We need a shield in front of the pump port of a plasma chamber. It should stop dropped parts and the glow from going straight into the vacuum line, without slowing the pump.

Take the port's centre on the back wall as datum. The port's bore is 40 mm. Two pillars, 20 mm in diameter, stand 30 mm off the wall at 55 mm left and right of the centre, each with an M6 screw. Upright conductors, one of them live, begin 107.5 mm to either side. Live shelves end 58 mm in front of the wall; keep at least 15 mm from anything live, screw heads (6 mm high) included.

It carries only its own weight and is taken off for washing. It sees oxygen plasma and vacuum. Make 60 a year.

A flat plate on the two pillars is enough; the gas goes round its edges. The tightest passage is the ring between port and plate: π x 40 x 30 = 3770 mm², three times the port's own 1257 mm². The pump won't notice it.

The plate is 150 mm square. It overlaps the port's bore by 55 mm on each side, so anything that looks into the port must come in at a shallow angle along the wall. Its edges end 32.5 mm short of the conductors. At 2 mm thick its front lies 32 mm off the wall, and the screw heads still leave 20 mm to the shelves.

5052 sheet withstands the plasma and washes clean. The outline, with corners rounded to 20 mm, and two 6.6 mm holes are laser cut in one go with no bends. Tumbling then takes off the burrs, which would otherwise shed particles or draw an arc.

CAD program (build123d, mm):

```python
"""Pump baffle, about the port's axis. z = 0 is the face that lies on the pillars, 30 mm off the back wall; z points into the chamber, y up."""

from build123d import *

BAFFLE, BAFFLE_T, BAFFLE_X = 150, 2, 55
CLEARANCE = {3: 3.4, 4: 4.5, 5: 5.5, 6: 6.6, 8: 9}  # ISO 273, medium
CUT = Mode.SUBTRACT


def across(axis, level):
    return {"X": Plane.YZ.offset(level), "Y": Plane.XZ.offset(-level), "Z": Plane.XY.offset(level)}[axis]


def prism(sketch, axis, start, end, mode=Mode.ADD):
    extrude(across(axis, min(start, end)) * sketch, amount=abs(end - start), dir=getattr(Axis, axis).direction, mode=mode)


def circles(d, *places):
    with BuildSketch() as sketch:
        with Locations(*(places or [(0, 0)])):
            Circle(d / 2)
    return sketch.sketch


def oblongs(w, h, r=0, *places):
    with BuildSketch() as sketch:
        with Locations(*(places or [(0, 0)])):
            if r:
                RectangleRounded(w, h, r)
            else:
                Rectangle(w, h)
    return sketch.sketch


def bore(d, axis, start, end, *places):
    prism(circles(d, *places), axis, start, end, CUT)


with BuildPart() as baffle:
    prism(oblongs(BAFFLE, BAFFLE, 20), "Z", 0, BAFFLE_T)
    bore(CLEARANCE[6], "Z", 0, BAFFLE_T, (-BAFFLE_X, 0), (BAFFLE_X, 0))

result = baffle.part
```
